A running robot wears foam soles that must be changed at the roadside with a hex key. This part is bonded into the foam and ties it to the metal foot. From a point under the ankle, the foot's flat underside is bounded by an arc of 23 mm radius centred 64 mm back, another of 30 mm centred 72 mm ahead, and their tangents. It is 5 mm thick, with M3 threads 77 mm back, at zero, and 72 mm ahead at 18 mm to each side. Landings press with 1.9 kN, in rain and grit. A hundred are needed yearly, plus spares.

The part only has to spread screw force over soft foam, and it is thrown away with the tread, so it should be cheap. A flat blank laser-cut from 2 mm 5052 does it; this alloy resists road salt and rain without a coating.

It has the full outline of the foot, 189 mm long, so the bond is as large as it can be. Landing force passes straight through: 1,900 N over some 9,400 mm² is 0.2 MPa. Four 3.4 mm holes match the foot's threads. With 2 mm under the head, an M3 x 6 screw still has 4 mm of thread in the foot and doesn't come through its top. The edges are tumbled so that they don't cut the foam.

The part in build123d (millimetres):

```python
"""Sole plate. Bonded into the sole; the two come off together when the tread is worn."""

import math
from build123d import *

CLEAR = {2: 2.4, 2.5: 2.9, 3: 3.4, 4: 4.5, 5: 5.5, 6: 6.6}
COUNTERBORE = {2: 4.3, 2.5: 5.1, 3: 6.2, 4: 7.8, 5: 9.5, 6: 11}
CUT = Mode.SUBTRACT
HANGING = (Align.CENTER, Align.CENTER, Align.MAX)


def polar(r, angle, centre=(0, 0)):
    return centre[0] + r * math.cos(math.radians(angle)), centre[1] + r * math.sin(math.radians(angle))


def belt(*wheels):
    """The outline of a belt laid anticlockwise round circles (u, v, r); one of negative radius presses on it from outside."""
    spans = []
    for (u0, v0, r0), (u1, v1, r1) in zip(wheels, wheels[1:] + wheels[:1]):
        way = math.degrees(math.atan2(v1 - v0, u1 - u0) - math.acos((r0 - r1) / math.hypot(u1 - u0, v1 - v0)))
        spans.append((way, polar(r0, way, (u0, v0)), polar(r1, way, (u1, v1))))
    with BuildSketch() as s:
        with BuildLine():
            for (u, v, r), before, after in zip(wheels, spans[-1:] + spans, spans):
                wrap = (after[0] - before[0]) % 360 - 360 * (r < 0)
                ThreePointArc(before[2], polar(r, before[0] + wrap / 2, (u, v)), after[1])
                Line(after[1], after[2])
        make_face()
    return s.sketch


def slab(sketch, axis, a, b, mode=Mode.ADD, at=Location()):
    """Extrudes a sketch along an axis from a to b. It is drawn in (y, z), (x, z) or (x, y)."""
    low, high = sorted((a, b))
    plane = {"x": Plane.YZ.offset(low), "y": Plane.XZ.offset(-high), "z": Plane.XY.offset(low)}[axis]
    place = at * plane.location
    return extrude(place * sketch, high - low, dir=Plane(place).z_dir, mode=mode)


def seats(way, level, points):
    """Places on a face that looks along way ("+x" to "-z"), each with its Z out of the face."""
    sign, k = int(way[0] + "1"), "xyz".index(way[1])
    normal = [sign * (i == k) for i in range(3)]
    return [Plane((*p[:k], level, *p[k:]), (0, 0, 1) if k == 0 else (1, 0, 0), normal).location for p in points]


def raised(places, by):
    return [p * Pos(0, 0, by) for p in places]


def holes(places, d, depth):
    with Locations(*places):
        Cylinder(d / 2, depth, align=HANGING, mode=CUT)


def screw_holes(places, size, grip, sunk=0):
    """Clearance holes under the heads' seats, and counterbores above them."""
    holes(places, CLEAR[size], grip)
    if sunk:
        holes(raised(places, sunk), COUNTERBORE[size], sunk)


FOOT_OUTLINE = ((-64, 0, 23), (72, 0, 30))
SOLE_PLATE, SOLE_SCREWS = 2, [(-77, 0), (0, 0), (72, -18), (72, 18)]

with BuildPart() as p:
    slab(belt(*FOOT_OUTLINE), "z", 0, SOLE_PLATE)
    screw_holes(seats("+z", SOLE_PLATE, SOLE_SCREWS), 3, SOLE_PLATE)

result = p.part
```
